- Seals the suction chamber under a wall-climbing toy, between its flat belly and the wall.
- Datum: the wall is height 0; x from the toy's middle, y forward.
- Belly: flat, 2.3 mm up. The body's edge runs through (0, -66), (±23, -53), (±31, -30), (±23, 10), (±19, 30) and (0, 41); don't stand out more than 1 mm.
- Wheel openings: x = ±18.65 to ±23.55, y = -35.2 to -19.8; these stay outside the seal.
- Keep inside the seal: a 17 mm air inlet at (0, -47.7), and two skids on the middle line, y = -57 to -46 and 20.5 to 31.5.
- Suction 800 Pa. The fan draws up to 1.5 l/s, 0.2 of it past its own motor; the other 1.3 l/s is allowed for all leakage, under the seal and round the switch and charging socket in the belly.
- Slides at 0.25 m/s over glass, tile and paint, with steps of 0.5 mm, and may drag only lightly.
- 100,000 a year.

A stiff edge can't follow a wall with steps, so I want something limp that the air itself presses down. Coated nylon cloth, 0.25 mm thick, holds air, and its coating keeps cut edges from fraying.

From a 2.9 mm flange, stuck to the belly, a lip slopes outward and down to the wall. Outside air lies on top of it and suction beneath, so it seals itself. Only the pressure on its sole and its outer half reaches the wall: 2.0 mm x 270 mm x 800 Pa, about 0.4 N.

The sole is 0.5 mm wide, and outside it the rim turns up by 1.6 mm, so that it rides over seams instead of catching.

In plan the edge keeps close to the body's outline for area, but steps in to x = 18.4 mm beside the wheels. The cloth is set over a warm tool of this section, and cuts round its outer and inner edges free the ring.

CAD program (build123d, mm):

```python
"""Skirt. The lip points outward, so the air outside lays it on the wall; it bears only the 0.4 N that lie on its own outer half, and its turned-up rim rides over seams, and folds where it meets the belly."""

from build123d import *

BELLY = 2.3
SKIRT_T = 0.25  # its coating keeps the cut edges from fraying
SKIRT_PATH = [(0, -67.5, 17), (18.8, -59.4, 44), (35.8, -34.7, 7.7), (18.4, -34.7, 1.5), (18.4, -12, 30), (22.9, 2, 30), (22.4, 22.1, 35), (13.3, 40.2, 21), (0, 41.3, 13)]  # half of its outer edge, with corner radii
SKIRT_SECTION = [(0, 1.6), (1.1, 0), (1.6, 0), (4.6, BELLY - SKIRT_T), (7.5, BELLY - SKIRT_T)]  # its underside, inward from that edge: turned-up rim, sole, lip, and the flange that is stuck to the belly


def rounded_outline(corners, z=0.0):
    """A sketch through corners (x, y, radius), at height z."""
    with BuildSketch(Plane.XY.offset(z)) as sketch:
        Polygon(*[c[:2] for c in corners], align=None)
        for x, y, radius in corners:
            if radius:
                fillet(sketch.vertices().sort_by_distance((x, y, 0))[0], radius)
    return sketch.sketch


def skirt_edge():
    """The skirt's outer edge, at z = 0."""
    return rounded_outline(SKIRT_PATH + [(-x, y, radius) for x, y, radius in SKIRT_PATH[-2:0:-1]]).wire()


def skirt_back():
    """The upper side of the skirt's section."""
    ways = [(Vector(b) - Vector(a)).normalized() for a, b in zip(SKIRT_SECTION, SKIRT_SECTION[1:])]
    normals = [Vector(-way.Y, way.X) for way in ways]
    upper = [Vector(at) + (a + b) * (SKIRT_T / (1 + a.dot(b))) for at, a, b in zip(SKIRT_SECTION, normals[:1] + normals, normals + normals[-1:])]
    return [(p.X, p.Y) for p in upper]


section = [*SKIRT_SECTION, *skirt_back()[::-1]]

edge = skirt_edge()
start, way = edge @ 0, edge % 0
inward = Vector(0, 0, 1).cross(way)
inward *= 1 if Face(edge).is_inside(start + inward) else -1
with BuildPart() as part:
    with BuildSketch(Plane(start, x_dir=inward, z_dir=inward.cross(Vector(0, 0, 1)))):
        Polygon(*section, align=None)
    sweep(path=edge)

result = part.part
```
